- One half of a wide caster wheel for a mower, on the side of the rod that carries it.
- Datum: the wheel's axis and its mid-plane, where the two halves meet.
- The axle is 46 mm above the ground.
- A ball bearing, 22 mm across and 7 wide, has its inner face 15 mm from the mid-plane. The outer ring must be held firmly.
- The other half has a step at the joint, 1.5 mm deep, from its hollow out to a radius of 44.3 mm.
- The rod's upright leg begins 34 mm from the mid-plane.
- The wheel carries 66 N, and 200 N in a knock; this half takes half of that.
- Wet grass, mud and stones. It turns on the spot a great deal and must not mark the lawn.
- 120,000 a year.

To keep the wheel from sinking in, I make this half 24 mm wide; it clears the rod's leg by 10 mm. Solid, it would be heavy and full of sink marks, so it is a hollow shell: rim and side wall of about 3 mm, and a hub of 2.7 to 4.3 mm. Welded to the other half, it closes the hollow against mud. PP suits this, since it welds well and takes knocks.

A tongue 2 mm long and about 1.5 thick stands out at the joint, up to a radius of 44.2 mm. It enters the other half's step with 0.1 mm of play all round, centres the two and gives the weld its material. At 1.5 mm it would be just as long as the step is deep, and the halves would meet with nothing left to melt; so it is 0.5 mm longer, and that much melts before they meet.

The bearing's seat has a shoulder 15 mm from the mid-plane and a widened mouth for pressing in. It is 21.7 mm across at the shoulder and 21.8 mm across 6 mm further out, where the mouth begins, so it grips by 0.25 mm on average, over 6 of the bearing's 7 mm. A grip of 0.04 mm, usual in stiffer plastics, would be used up by moulding scatter of about 0.1 mm and the creep of PP, and the outer ring could turn in its seat. Here scatter takes 0.1 mm; 0.15 mm is left. Even when creep has taken three quarters of the pressure, that holds the ring against about 0.2 Nm, and the sealed bearing drags with some 0.02 Nm. The weak spot is a hot day: 30 degrees of warmth widen the seat by 0.09 mm against the bearing, since PP grows more than steel, and after such creep the seat springs back at once by only a quarter of its 0.15 mm, about 0.04 mm. The ring can then come loose. So before production starts, its hold must be tried at 50 °C in wheels that have been aged with their bearings in; if it turns, cyanoacrylate over a primer for PP fixes it, with no change to the mould. At its tightest the seat stretches by under 2%, which PP bears. The rim's outer edge is rounded with 10 mm, so it slides over the turf when the wheel swivels. Everything draws along the axis.

CAD program (OpenSCAD, mm):

```openscad
// Caster inner half.

$fn = 180;

CASTER_PRESS = 0.15;  // how much the seat's radius is under the bearing's at the shoulder; PP creeps, so it is a lot
CASTER_D = 92;
CASTER_WIDE = 48;
CASTER_BEARING = 15;

r = CASTER_D / 2;
wide = CASTER_WIDE / 2;
seat = CASTER_BEARING;

// The tongue is 0.5 longer than the other half's step is deep, to melt in the weld, and has 0.1 of play in it
joint = [[r - 3.2, -2, 0], [r - 1.8, -2, 0], [r - 1.8, 0, 0]];
corners = concat(
    [[9, 0, 0], [12.6, 0, 0], [13.9, wide - 3.6, 0], [r - 4.9, wide - 3, 7]],
    joint,
    [[r, 0, 0], [r - 1.6, wide, 10],
     [17, wide, 0], [16.5, wide - 0.8, 0], [11.5, wide - 0.8, 0],
     [11.05 - CASTER_PRESS, seat + 6, 0], [11 - CASTER_PRESS, seat, 0], [9.3, seat, 0]]
);

function xy(p) = [p[0], p[1]];
function unit(v) = v / norm(v);

// The points of an arc that rounds corner p, between its neighbours a and b
function rounded(a, p, b, radius, steps = 24) =
    let (
        u = unit(p - a),
        v = unit(b - p),
        side = sign(cross(u, v)),
        turn = acos(u * v),
        centre = p - u * radius * tan(turn / 2) + side * radius * [-u[1], u[0]],
        start = atan2(u[1], u[0]) - side * 90
    )
    [for (i = [0 : steps])
        let (angle = start + side * turn * i / steps)
        centre + radius * [cos(angle), sin(angle)]];

// A closed outline through anticlockwise corners [x, y, radius]
function outline(corners) =
    let (count = len(corners))
    [for (k = [0 : count - 1])
        let (p = corners[k])
        each p[2] == 0
            ? [xy(p)]
            : rounded(xy(corners[(k + count - 1) % count]), xy(p), xy(corners[(k + 1) % count]), p[2])];

module half() {
    rotate_extrude()
        polygon(outline(corners));
}

half();
```
